This part forms the sides of a small hobby servo between its top and bottom covers, and carries away the motor's heat. Datum: centre of the outline, lower end at height 0.

- Outline 40.2 x 20.1 mm, height 17 mm, to match both covers.
- Motor: upright can, 17 mm across, axis 10 mm from centre toward one end, top at 16 mm. It gives off up to 2.5 W in lasting use.
- Toward the other end, 10 mm from centre, hangs a sensor 16.6 mm wide and 10 mm long, with wires and a board below it.
- A gearbox plate, 18.25 x 37.9 mm, sinks 1 mm into the upper end. A lip on the bottom cover, 18.4 x 38.5 mm and 0.8 mm high, enters the lower end.
- Four 1.8 mm screws on 15.6 x 35.8 mm pass through and clamp the stack.
- It is the face of the product in small web pictures.
- 100,000 a year.

Heat decides the material: 2.5 W has to leave a closed body, so I use aluminium. All the rooms run straight through, and at 100,000 a year an extruded section sawn to length suits that.

The motor's bore is finished to 17.1 mm. That leaves 0.05 mm all round for heat paste, thin enough to cost about 0.1 K/W. A 1.4 mm wall parts the motor from the sensor's room.

The 2.2 mm screw channels open sideways into the two large voids, so the die needs no thin separate cores for them.

Both ends are milled with a rebate 1 mm deep, 18.5 x 38.6 mm, which leaves a 0.8 mm rim round the plate and the lip. Chamfers lead them in, and the motor too.

Nine grooves on each long side, 0.8 mm wide and 0.5 mm deep, are there for the pictures. They add surface but hardly any cooling: air barely moves in gaps so small, and bare metal radiates less than black. They leave 0.9 mm of the 1.4 mm wall, and 0.65 mm beside the screw channels. They are cut after black anodising, so they show bright.

CAD program (FreeCAD, mm):

```python
"""Middle case. Heights count from the underside of the whole servo, so the lower end lies at z = 6; the motor's end is at -y."""

import math
import FreeCAD as App
import Part
from FreeCAD import Vector

LENGTH = 40.2
WIDTH = 20.1
CORNER_R = 1
LOWER_SEAM = 6
UPPER_SEAM = 23
RIM = 0.8  # left round the rebates at both seams
REBATE = 1  # their depth
REBATE_R = 1.5
CHAMFER = 0.2  # usual lead-in
REBATE_W = WIDTH - 2 * RIM
REBATE_L = LENGTH - 2 * RIM
SCREW_X = 15.6  # pattern of the four case screws
SCREW_Y = 35.8
POST_R = 2.1  # round each case screw
MOTOR_Y = -10  # the motor's axis
FINS = 9
FIN_PITCH = 1.4
FIN_FIRST = 8.7
GROOVE_W = 0.8
GROOVE_DEPTH = 0.5
CASE_WALL = 1.4
CRADLE_D = 17.1  # bored to a slip fit on the motor's can, with heat paste between
CRADLE_LEAD = 0.3
CHANNEL_D = 2.2  # for the case screws
PORT_NECK = 1.4  # the screw channels open into the voids
POCKET_W = 11  # void behind the motor
POCKET_L = 3.4
DECK_Z = UPPER_SEAM - REBATE
HEIGHT = UPPER_SEAM - LOWER_SEAM


def rounded_box(width, length, height, radius, centre):
    """A box with rounded upright edges, standing on the centre of its underside."""
    box = Part.makeBox(width, length, height, centre - Vector(width / 2, length / 2, 0))
    return box.makeFillet(radius, [e for e in box.Edges if e.BoundBox.ZLength > height / 2])


def corners(reach):
    """The four corners of the case, each rounded about its screw and reaching so far past it."""
    return [
        rounded_box(8, 8, HEIGHT, reach,
                    Vector(x * (SCREW_X / 2 + 4 - reach), y * (SCREW_Y / 2 + 4 - reach), LOWER_SEAM))
        for x in (-1, 1)
        for y in (-1, 1)
    ]


def case_section():
    """The section: a cradle for the motor, a room for the electronics and four screw channels."""
    motor = Vector(0, MOTOR_Y, LOWER_SEAM)
    room_w = WIDTH - 2 * CASE_WALL
    room = Part.makeBox(room_w, LENGTH / 2 - CASE_WALL - MOTOR_Y, HEIGHT, motor - Vector(room_w / 2, 0, 0))
    room = room.cut(Part.makeCylinder(CRADLE_D / 2 + CASE_WALL, HEIGHT, motor))
    for corner in corners(POST_R + 0.1):
        room = room.cut(corner)
    # the two upright edges beside the cradle
    room = room.makeFillet(1, [e for e in room.Edges if e.BoundBox.ZLength > HEIGHT / 2 and e.CenterOfMass.y < 0])

    section = rounded_box(WIDTH, LENGTH, HEIGHT, CORNER_R, Vector(0, 0, LOWER_SEAM))
    section = section.cut(room)
    section = section.cut(Part.makeCylinder(CRADLE_D / 2, HEIGHT, motor))
    pocket_y = CASE_WALL - LENGTH / 2 + POCKET_L / 2
    section = section.cut(rounded_box(POCKET_W, POCKET_L, HEIGHT, 0.5, Vector(0, pocket_y, LOWER_SEAM)))
    for x in (-1, 1):
        for y in (-1, 1):
            channel = Part.makeCylinder(CHANNEL_D / 2, HEIGHT)
            channel = channel.fuse(Part.makeBox(3.4, PORT_NECK, HEIGHT, Vector(0, -PORT_NECK / 2, 0)))
            channel.Placement = App.Placement(
                Vector(x * SCREW_X / 2, y * SCREW_Y / 2, LOWER_SEAM),
                App.Rotation(Vector(0, 0, 1), math.degrees(math.atan2(-y, -2.5 * x))),
            )
            section = section.cut(channel)
    return section.removeSplitter()


case = case_section()
for z in (LOWER_SEAM, DECK_Z):
    case = case.cut(rounded_box(REBATE_W, REBATE_L, REBATE, REBATE_R, Vector(0, 0, z)))
case = case.removeSplitter()

# lead-ins of both rebates and the cradle
mouths = []
for e in case.Edges:
    c = e.CenterOfMass
    at_seam = min(abs(c.z - LOWER_SEAM), abs(c.z - UPPER_SEAM)) < 0.001
    if at_seam and abs(c.x) < REBATE_W / 2 + 0.1 and abs(c.y) < REBATE_L / 2 + 0.1:
        mouths.append(e)
case = case.makeChamfer(CHAMFER, mouths)
case = case.cut(Part.makeCone(CRADLE_D / 2 - CRADLE_LEAD, CRADLE_D / 2 + CRADLE_LEAD, 2 * CRADLE_LEAD,
                              Vector(0, MOTOR_Y, DECK_Z - 2 * CRADLE_LEAD)))

grooves = []
for x in (-WIDTH / 2, WIDTH / 2):
    for i in range(FINS):
        z = FIN_FIRST + i * FIN_PITCH
        grooves.append(Part.makeBox(2 * GROOVE_DEPTH, 2 * LENGTH, GROOVE_W,
                                    Vector(x - GROOVE_DEPTH, -LENGTH, z - GROOVE_W / 2)))
case = case.cut(Part.makeCompound(grooves))

result = case.removeSplitter()
Part.show(result)
```
